Three upright posts guide the lifting carrier of a robot that lifts 1,000 kg, and end its travel. Heights are from the post's seat.
- Base: aluminium, 15 mm thick at the seat, with a 20 mm bore open below. The seat is the floor of a round pocket, 38 mm across and 20 mm deep.
- Carrier: a bronze bush, 25 mm bore and 40 mm long, with a 42 mm flange at its lower end. That flange's underside rests at height 81 when lowered, and the carrier rises 60 mm.
- Hard stops 2 mm beyond each end.
- Side load 0.9 kN on one post when the loaded robot brakes.
- Upper stop: 9.3 kN pull on each post if the lift stalls.
- Play in the bush no more than 0.1 mm, for years of daily strokes.
- Gear teeth pass 33 mm from the post's axis.
- 600 a year; greased.

The bush needs a hard, smooth, round surface, so the post is turned from 16MnCr5, case-hardened and ground to 24.95 mm. That leaves 0.05 mm of play.

The lower 79 mm is 36 mm thick. Its top is a shoulder that catches the bush's flange 2 mm below the rest position, so the lower stop costs no extra piece. The wide foot also steadies the post and still clears the pocket's wall by 1 mm and the gear by 15 mm. The slim part ends at height 183, where a screwed-on cap stops the bush at the top.

With the carrier raised, 0.9 kN acts about 82 mm above the shoulder: 74 N m.

No wheel can grind into a sharp corner, so the slim part meets the shoulder in an undercut, 2 mm wide and 0.3 mm deep. Its 0.6 mm radius runs 0.3 mm out onto the shoulder, where the 0.5 mm chamfer of the bush's bore clears it. The bush reaches the undercut only on the way to the lower stop, and the bending stress in it is 52 MPa.

Both ends have M8 threads, left soft. A stall puts 9,300 / 36.6 = 254 MPa on the screw. The spigot is 14.5 mm long, 0.5 mm short of the base's underside, so the lower screw and its cap pull the foot onto its seat.

CAD program (CadQuery, mm):

```python
"""Guide post, with its seat at z = 0. Names in _Z are heights above the ground; SEAT_Z is the bush's seat in the carrier."""

import math
import cadquery as cq

FLOOR_Z = 30
FLOOR_T = 8
FRAME_Z = FLOOR_Z + FLOOR_T
PIN_D = 25
STROKE = 60
OVERRUN = 2
BASE_SEAT = 15
BASE_Z = FRAME_Z + BASE_SEAT
CARRIER_Z = 138
CARRIER_T = 20
CARRIER_SEAT = 19  # what is left of the plate where it is spot-faced from below for nuts and bushes
SEAT_Z = CARRIER_Z + CARRIER_T - CARRIER_SEAT
GUIDE_L = 35
GUIDE_FLANGE = 5
POST_FOOT = 36
POST_SPIGOT = 20
GUIDE_PLAY = 0.05
UNDERCUT_W, UNDERCUT_DEPTH, UNDERCUT_R = 2, 0.3, 0.6  # the grinding wheel runs out here, short of the shoulder
POST_SHOULDER_Z, POST_Z = SEAT_Z - GUIDE_FLANGE - OVERRUN, SEAT_Z + GUIDE_L + STROKE + OVERRUN
PITCH = {3: 0.5, 4: 0.7, 5: 0.8, 6: 1, 8: 1.25, 10: 1.5, 20: 1, 22: 1}  # M20 and M22 are fine threads


def drilled(d, depth):
    """Blind holes that end in the drill's point."""
    point = d / 2 / math.tan(math.radians(59))
    return (
        cq.Workplane("XZ")
        .polyline([(0, 0), (d / 2, 0), (d / 2, depth), (0, depth + point)])
        .close()
        .revolve(360, (0, 0), (0, 1))
    )


def tapped(m, depth):
    """Blind threads: the core hole goes three pitches deeper."""
    core = drilled(m - PITCH[m], depth + 3 * PITCH[m])
    return cq.Workplane("XY").circle(m / 2).extrude(depth).union(core)


SHOULDER = POST_SHOULDER_Z - BASE_Z
POST_R, POST_H, POST_TAP, POST_SUNK = (PIN_D - GUIDE_PLAY) / 2, POST_Z - BASE_Z, 14, BASE_SEAT - 0.5  # the spigot ends short, so that the cap draws the foot onto its seat
SPIGOT_R, FOOT_R = POST_SPIGOT / 2 - 0.015, POST_FOOT / 2
GUIDE_POST = [
    (0, -POST_SUNK),
    (SPIGOT_R - 0.8, -POST_SUNK),
    (SPIGOT_R, -POST_SUNK + 0.8),
    (SPIGOT_R, 0),
    (FOOT_R - 0.5, 0),
    (FOOT_R, 0.5),
    (FOOT_R, SHOULDER - 0.5),
    (FOOT_R - 0.5, SHOULDER),
    (POST_R - UNDERCUT_DEPTH, SHOULDER),
    (POST_R - UNDERCUT_DEPTH, SHOULDER + UNDERCUT_W / 2),
    (POST_R, SHOULDER + UNDERCUT_W),
    (POST_R, POST_H - 1),
    (POST_R - 1, POST_H),
    (0, POST_H),
]

post = cq.Workplane("XZ").polyline(GUIDE_POST).close().revolve(360, (0, 0), (0, 1))

# the inner ring is the undercut's corner
post = post.edges(
    cq.selectors.BoxSelector(
        (-POST_R - 0.5, -POST_R - 0.5, SHOULDER - 0.01),
        (POST_R + 0.5, POST_R + 0.5, SHOULDER + 0.01),
        boundingbox=True,
    )
).fillet(UNDERCUT_R)

thread = tapped(8, POST_TAP)
post = post.cut(thread.mirror("XY").translate((0, 0, POST_H)))
post = post.cut(thread.translate((0, 0, -POST_SUNK)))

result = post
```
